The tail boom of a drone comes off for packing, and this is the fitting at its front end. It slides over a fixed spigot of bare 6061 aluminium on the fuselage, 45.9 mm across and 44.8 mm long, and bears on a shoulder there, about 55 mm across, whose face is the datum; the fuselage's skin is 58 mm across at that point. A 2.5 mm pin stands 11 mm out of that face, 25.3 mm below the axis, and must set the boom's rotation. A toggle latch on top pulls the joint shut; its base is 9.7 mm wide and 1 mm thick, held by two M3 × 4 screws 8.3 and 22.2 mm behind the datum. The boom's two plastic half shells begin 24.9 mm behind the datum, with an inside radius of 25.6 mm there and 24.3 mm at 44.8 mm. Tail loads bend the joint with 16 N m. The joint is opened at every outing, in dust and rain. Quantity is 200 a year.

A joint slid together at every outing needs a round, hard-wearing bore and threads that last. I turn the collar from 6061 tube. Left bare, the bore is not hard-wearing: it galls on the spigot, which is 6061 too, and dust scores both. So I have the finished collar hard-anodised, 25 µm thick, with the M3 threads masked. Half the coat grows outward, so the bore is turned 0.025 mm over size to come out at 46 mm. The coat stays unsealed, which keeps it hardest and lets the shells' glue grip. A hard bore would still wear down a bare spigot, so I ask the spigot's designer for the same coat, with its 45.9 mm held after coating.

The 46 mm bore runs the spigot's full length with about 0.1 mm of play, and a 0.6 mm chamfer leads it on. Behind the band, the outside steps down into the shells with a glue gap. The wall thins to 1.1 mm at the end, where even the full 16 N m gives only 9 MPa (section modulus 1,870 mm³).

The front band stays thick, from 6.6 to 4.2 mm, because it holds the pin and the screws. A 2.6 mm hole, 12 mm deep, takes the pin. On top, a milled flat seats the latch, and its two M3 threads have over 4 mm of metal. The screws reach 3 mm into it, so they never touch the spigot.

The model, in FreeCAD:

```python
"""Boom collar. X points forward and z up; the datum face lies at x = -568.18 and the axis at z = 17. The pod is the fuselage."""

import FreeCAD as App
import Part
from FreeCAD import Vector

BOND = 0.1  # glue gap of flat joints
FIT = 0.18  # glue gap between a shell and what is bonded into it
POD_ROWS = [(-52, 26, 26, -26, 2), (-64, 30.5, 30.5, -30.5, 2), (-72, 33.5, 33.5, -33.5, 2), (-80, 36.7, 36.5, -36, 2.02), (-100, 45.5, 44.3, -40.5, 2.15), (-130, 56, 54, -45.5, 2.3), (-190, 66, 69, -54, 2.4), (-260, 68, 78, -58, 2.4),
            (-330, 65, 79, -52, 2.4), (-400, 57, 73, -39, 2.35), (-470, 45, 62, -24, 2.2), (-540, 33, 50, -14, 2.04), (-568, 29, 46, -12, 2), (-582, 27.5, 44.5, -10.5, 2)]
POD_REAR = -568
BOOM_Z, BOOM_WALL = 17, 1.0
BOOM_ROWS = [(-585, 27.2), (-593, 26.6), (-680, 22), (-760, 18.6), (-850, 16), (-930, 14.5)]
BOOM_FRONT = -593
BAND_PROUD = 0.6  # the collar's band stands above the shells
SPIGOT_D = 46  # the collar's bore, held after hard anodising
SPIGOT_END = -613
INDEX_R, INDEX_D, INDEX_L = 25.3, 2.5, 16  # pin that clocks the boom
INDEX_IN = 5  # its depth in the spigot; the rest stands out and enters the collar
BOOM_LATCH_X = -568.5
BOOM_LATCH_UP = 0.2
LATCH_HOLES = (-8, -22)


def between(rows, x):
    """The columns of a table at x, on smooth curves through its rows, which run aft."""
    def slope(k, i):
        j = min(max(k, 1), len(rows) - 2)
        a, b, c = rows[j - 1:j + 2]
        p, q = (b[i] - a[i]) / (b[0] - a[0]), (c[i] - b[i]) / (c[0] - b[0])
        return p + (q - p) * (2 * rows[k][0] - a[0] - b[0]) / (c[0] - a[0])
    k = min(max(sum(r[0] > x for r in rows) - 1, 0), len(rows) - 2)
    h = rows[k + 1][0] - rows[k][0]
    t = (x - rows[k][0]) / h
    return [(1 + 2 * t) * (1 - t) ** 2 * rows[k][i] + t * (1 - t) ** 2 * h * slope(k, i) + t * t * (3 - 2 * t) * rows[k + 1][i] + t * t * (t - 1) * h * slope(k + 1, i) for i in range(1, len(rows[0]))]


def pod_top(x):
    return between(POD_ROWS, x)[1]


def boom_radius(x):
    return between(BOOM_ROWS, x)[0] if x > BOOM_ROWS[-1][0] else BOOM_ROWS[-1][1]


def boom_latch_place():
    rise = between(POD_ROWS, POD_REAR)[0] - boom_radius(BOOM_FRONT)
    along = Vector(POD_REAR - BOOM_FRONT, 0, rise)
    return App.Placement(Vector(BOOM_LATCH_X, 0, pod_top(POD_REAR) + BOOM_LATCH_UP), App.Rotation(Vector(1, 0, 0), along))


def turned(profile, z=0):
    points = [Vector(x, r, z) for x, r in profile]
    face = Part.Face(Part.makePolygon(points + points[:1]))
    return face.revolve(Vector(0, 0, z), Vector(1, 0, 0), 360)


JOINT_X = POD_REAR - FIT  # where collar and spigot bear on each other


def boom_collar_profile():
    seat = lambda x: round(boom_radius(x) - BOOM_WALL - FIT, 1)
    outside = [(SPIGOT_END, seat(SPIGOT_END) - 0.3), (SPIGOT_END + 0.4, seat(SPIGOT_END)), (BOOM_FRONT + BOND, seat(BOOM_FRONT)), (BOOM_FRONT + BOND, boom_radius(BOOM_FRONT) + BAND_PROUD), (JOINT_X, between(POD_ROWS, POD_REAR)[0] + BAND_PROUD)]
    return outside, [(JOINT_X, SPIGOT_D / 2 + 0.6), (JOINT_X - 0.6, SPIGOT_D / 2), (SPIGOT_END, SPIGOT_D / 2)]


outside, inside = boom_collar_profile()
collar = turned(outside + inside, BOOM_Z)

latch = [Part.makeBox(80, 20, 5, Vector(-40, -10, 0))]  # flat for the latch
latch += [Part.makeCylinder(1.5, 10, Vector(x, 0, 0), Vector(0, 0, -1)) for x in LATCH_HOLES]
place = boom_latch_place().toMatrix()
for tool in latch:
    collar = collar.cut(tool.transformed(place))

collar = collar.cut(Part.makeCylinder(INDEX_D / 2 + 0.05, INDEX_L - INDEX_IN + 1, Vector(JOINT_X, 0, BOOM_Z - INDEX_R), Vector(-1, 0, 0)))

result = collar
Part.show(result)
```
